The head of a lifting arm has an upright post and a level arm that runs back from it, both 100 mm square tube with 4 mm walls. Measure back from the post's rear face and up from the arm's top face. The arm extends 335 back, and the post rises 240. A round steel boss of 80 is welded into the arm, flush with its top; its middle is 250 back, and its bore of 48 is open at the top. At 210 up, the boom's pivot pulls the post forward, away from the arm, with 5.1 kN at each lift, some 750,000 times over the product's life. Design the member that ties the post back to the arm. The head stands in a dusty, unheated shed. 120 heads are built each year.

The pull should leave the post as close below the pivot as possible, so the tie runs at 30° from the far end of the arm's top and meets the post 147 to 193 mm up. If it takes the whole moment, its pull is 5.1 kN × 210 / 170 / cos 30° = 7.3 kN.

I use box tube of S355, 80 × 40 with a 3 mm wall. It has about 660 mm², so the stress is about 11 MPa, which leaves room for the welds' fatigue over 750,000 lifts. The 80 mm side lies across the head and leaves 10 mm of the arm and post on each side for a fillet weld. The foot covers the arm from 255 to 335 back, so its front edge crosses the boss's bore, and 47 of that edge's 80 mm can't be welded. The rear edge lies flush with the arm's end, which leaves no ledge for a fillet; a bead there only closes the gap. That leaves the foot's two sides, each straight for 56 between the tube's rounded corners. With 3 mm fillets, 2.1 in the throat, they take the 7.3 kN at 7,300 / (2 × 56 × 2.1) = 31 MPa. A fillet's throat is good for 36 MPa over two million pulls, so for 36 × (2 / 0.75)^(1/3) = 50 over 750,000, or 37 with a safety factor of 1.35, and the sides are enough. The boss's own weld must be ground flush before the tie goes on.

Only the saw is needed. One end is cut at 60° from square to lie on the arm, the other at 30° to stand against the post. The length along the middle is 341.

The model, in OpenSCAD:

```openscad
// Brace, drawn level: x runs along its middle, from the arm's top 295 behind
// the post's rear face to the post; y lies across the head. In place it rises
// at 30 degrees.

$fn = 96;

HEAD = 100;
POST_X = 300;
HEAD_BACK = 85;
POST_BACK = POST_X - HEAD / 2;
BRACE_W = 80;
BRACE_H = 40;
BRACE_WALL = 3;
BRACE_RISE = 30;
BRACE_X = BRACE_H / 2 / sin(BRACE_RISE) - HEAD_BACK;
BRACE_L = (POST_BACK - BRACE_X) / cos(BRACE_RISE);
w = BRACE_W;
h = BRACE_H;
wall = BRACE_WALL;
x0 = 0;
x1 = BRACE_L;
// bevels of the two ends
start = BRACE_RISE - 90;
end = BRACE_RISE;

module rounded_rectangle(w, h, r) {
    offset(r = r)
        square([w - 2 * r, h - 2 * r], center = true);
}

module tube() {
    translate([x0 - w - h, 0, 0])
        rotate([90, 0, 90])
            linear_extrude(height = x1 - x0 + 2 * (w + h))
                difference() {
                    rounded_rectangle(w, h, 2 * wall);
                    rounded_rectangle(w - 2 * wall, h - 2 * wall, wall);
                }
}

// side view between the bevelled ends, taller and wider than the tube
module between_ends() {
    rotate([90, 0, 0])
        linear_extrude(height = 2 * w, center = true)
            polygon([
                [x0 - h * tan(start), -h],
                [x1 - h * tan(end), -h],
                [x1 + h * tan(end), h],
                [x0 + h * tan(start), h]
            ]);
}

intersection() {
    tube();
    between_ends();
}
```
